The foot of a truck's tiller needs a cover that keeps fingers out of its pivot, 300 a year, indoors. It turns with a steel disc, 180 mm across and 6 thick, which has M5 threads 80 mm to either side of its axis. Heights are from the disc's underside; a deck lies 2 mm below that. On the disc stand two cheeks, 64 mm apart outside, from 70 mm behind the axis to 40 ahead; they rise to 107 mm at the rear and fall to 36 at the front. A cable stands out to 64 mm on one side, 47 up. Between the cheeks the stem, 50 mm wide, pivots 36 mm behind the axis and 72 up, and swings forward from 26 to 81 degrees off upright. The cover must go on with the stem already in place.

A stem that comes down forward has to find an open way, and the same gap can solve the fitting. I cut a slot from the top to the front rim, 53 mm wide above and about 57 at the rim. The cover comes from behind, passes round the stem and drops onto the disc. Alone, though, the cover wouldn't keep fingers out: the slot is open at its full 53 to 57 mm ahead of the raised stem and for 32 mm behind it at the top, and the stem comes down past its edges with only about 2 mm to spare, so it could crush a finger. A folding gaiter of rubber-coated fabric therefore closes the slot through all 55 degrees of swing. It is riveted outside along the slot's edges, screwed to the disc's front, and tied round the stem 130 mm from its pivot.

The gaiter is a piece of its own, which I ask of the tiller's designer. Until it is designed the cover must not be made, and no truck may run without it. From the disc's front edge to the tie it must reach 181 mm with the stem up and fold to 67 with it down; from the slot's rear end it folds to 107 with the stem up and reaches 157 with it down. A stiff strip in its hem keeps a finger from lifting it between two rivets. It is riveted to the cover on the bench, and a zip down its front lets both pass round the stem together. Of the disc's designer I ask two more M5 threads for it, 80 mm ahead of the axis and 15 to either side.

The shape is a leaning dome, 200 mm across at the rim and 117 high, narrow enough at the top to just cover the cheeks. It only gets smaller upward, so it leaves a simple two-part mould without slides. A formed sheet couldn't carry the inner bosses, and at this size the mould stays small.

It is ABS with a wall of nominally 3 mm, which thins to about 2.3 on the front slopes beside the slot and grows to about 4 at the front of the rim. Two bosses stand on the disc's upper face. The M5 screws sink into 10 mm wells in them and clamp a 4 mm floor, reached from above. Bosses, wells and slot have 1 degree of draft, and the gate is under the rim, out of sight. The gaiter's twelve 4 mm blind rivets sit at most 52 mm apart, with washers inside to spare the ABS. Their holes are drilled in a jig, square to the wall, as moulding them would take slides.

The model, in CadQuery:

```python
"""Tiller cowl."""

import cadquery as cq

SIDES = (-1, 1)  # right, left
PLATE = 6
COVER_WALL, DRAFT = 3, 1
YOKE_INSIDE = 26
COWL_SCREWS = [(0, s * 80) for s in SIDES]
# The gaiter's rivets on the left side: a point on the cover's outside, and the way out of its wall
GAITER_HOLE = 4.1
GAITER_RIVETS = [((86, 42, 20), (0.9, 0.4, 0.5)), ((66, 42, 45), (0.9, 0.5, 1)), ((29, 42, 72), (0.8, 0.6, 1.3)),
                 ((-15, 42, 98), (0.7, 0.7, 1.3)), ((-50, 47, 108), (0, 1, 1)), ((-81, 22, 108), (-0.9, 0.4, 0.5))]
CLEAR = {3: 3.4, 4: 4.5, 5: 5.5, 6: 6.6, 8: 9, 10: 11, 12: 13.5}


def tiller_cowl_body(inset):
    rows = [(0, -100, 100, 100), (20, -99, 96, 97), (45, -98, 76, 88), (72, -95, 42, 72), (98, -90, 0, 56), (117, -80, -30, 38)]  # height, rear, front, half width
    wires = [
        cq.Wire.makeEllipse(
            (x1 - x0) / 2 - inset * 1.2,
            half - inset * 1.1,
            cq.Vector((x0 + x1) / 2 - inset * 0.2, 0, z - inset * (k in (0, len(rows) - 1))),
            cq.Vector(0, 0, 1),
            cq.Vector(1, 0, 0),
        )
        for k, (z, x0, x1, half) in enumerate(rows)
    ]
    return cq.Workplane(obj=cq.Solid.makeLoft(wires))


def tiller_cowl_features():
    """Screw bosses, the wells in them, and the slot for the stem."""
    bosses = (
        cq.Workplane("XY", origin=(0, 0, PLATE))
        .pushPoints(COWL_SCREWS)
        .circle(16 / 2)
        .extrude(90 - PLATE, taper=-DRAFT)
    )
    wells = (
        cq.Workplane("XY", origin=(0, 0, PLATE + 4))
        .pushPoints(COWL_SCREWS)
        .circle(10 / 2)
        .extrude(100 - PLATE - 4, taper=-DRAFT)
        .union(cq.Workplane("XY").pushPoints(COWL_SCREWS).circle(CLEAR[5] / 2).extrude(20))
    )
    profile = cq.Sketch().rect(115 + 68, 2 * YOKE_INSIDE + 1).vertices().fillet(6)
    notch = (
        cq.Workplane(cq.Plane(origin=((115 - 68) / 2, 0, 125), xDir=(1, 0, 0), normal=(0, 0, -1)))
        .placeSketch(profile)
        .extrude(130, taper=-DRAFT)
    )
    return bosses, wells, notch


def gaiter_holes():
    """Drilled after moulding, for the rivets that hold the gaiter over the slot."""
    return [
        cq.Workplane(cq.Plane(origin=(x, s * y, z), normal=(u, s * v, w)))
        .circle(GAITER_HOLE / 2)
        .extrude(8, both=True)
        for (x, y, z), (u, v, w) in GAITER_RIVETS
        for s in SIDES
    ]


bosses, wells, notch = tiller_cowl_features()
result = (
    tiller_cowl_body(0)
    .cut(tiller_cowl_body(COVER_WALL).cut(bosses))
    .cut(wells)
    .cut(notch)
)
for hole in gaiter_holes():
    result = result.cut(hole)
```
